Installers read a motor's ratings from this plate, which stays on the side of the round steel frame, 165 mm across, for the motor's whole life. Two drive pins, 2.5 mm thick, 2.7 mm over their ridges and 4.4 mm at the head, enter the frame 68° apart on one circle round it; from the midpoint between them, the plate has room for 42° to each side and 42 mm each way along the frame. Some 20,000 are needed a year, for a frame that may reach about 100 °C in 40 °C air.

The plate has to lie close on a hot, curved frame and stay legible, so it is bare 3003-H14 aluminium, which does not rust and has no coating to lose. It is pierced and blanked from 0.8 mm sheet in one stroke, then rolled to a radius of about 50 mm, from which it springs back to the frame's 82.5 mm. The frame's curve strains its surface by only 0.4 / 82.9 = 0.5%, and the alloy yields at about 0.2%, so a plate rolled just to 82.5 mm would spring open to about 200 mm. The rolls are set on trial pieces until the plate lies on the frame by itself, and the pins need not force it down.

Measured round the curve it is 108 mm, and along the frame 64 mm. That uses 37° of the 42° to each side and leaves a plain field for the ratings between the pins.

The 2.8 mm holes pass the pins' ridges, and the 4.4 mm heads cover them by 0.8 mm all round. Each hole keeps 3.4 mm of metal to the plate's end. The corners have a 4 mm radius and the edges are tumbled, so they do not cut a hand.

The part in FreeCAD (millimetres):

```python
"""Nameplate, in its place on the frame: z is the frame's axis, and the midpoint between the pins lies toward +X."""

from math import cos, degrees, radians, sin
import FreeCAD as App
import Part
from FreeCAD import Vector

SHELL_R = 82.5
PLATE_SIZE = (108, 64)
PLATE_CORNER = 4
PLATE_SHEET = 0.8
PIN_HOLE = 2.8
PIN_SPREAD = 34


def polar(r, angle):
    return r * cos(radians(angle)), r * sin(radians(angle))


def saddle(spread, long, thick, corner):
    """A rectangle with round corners that lies on the frame, spread degrees to each side of +X."""
    points = [
        Vector(*polar(r, -spread), z)
        for r, z in (
            (SHELL_R, -long / 2),
            (SHELL_R + thick, -long / 2),
            (SHELL_R + thick, long / 2),
            (SHELL_R, long / 2),
        )
    ]
    profile = Part.Face(Part.makePolygon(points + points[:1]))
    sheet = profile.revolve(Vector(0, 0, 0), Vector(0, 0, 1), 2 * spread)
    corners = [e for e in sheet.Edges if abs(e.Length - thick) < 1e-4]
    return sheet.makeFillet(corner, corners)


plate = saddle(degrees(PLATE_SIZE[0] / 2 / (SHELL_R + PLATE_SHEET / 2)), PLATE_SIZE[1], PLATE_SHEET, PLATE_CORNER)
for side in (1, -1):
    start = Vector(*polar(SHELL_R - 2, side * PIN_SPREAD), 0)
    outward = Vector(*polar(1, side * PIN_SPREAD), 0)
    plate = plate.cut(Part.makeCylinder(PIN_HOLE / 2, 4, start, outward))

result = plate
Part.show(result)
```
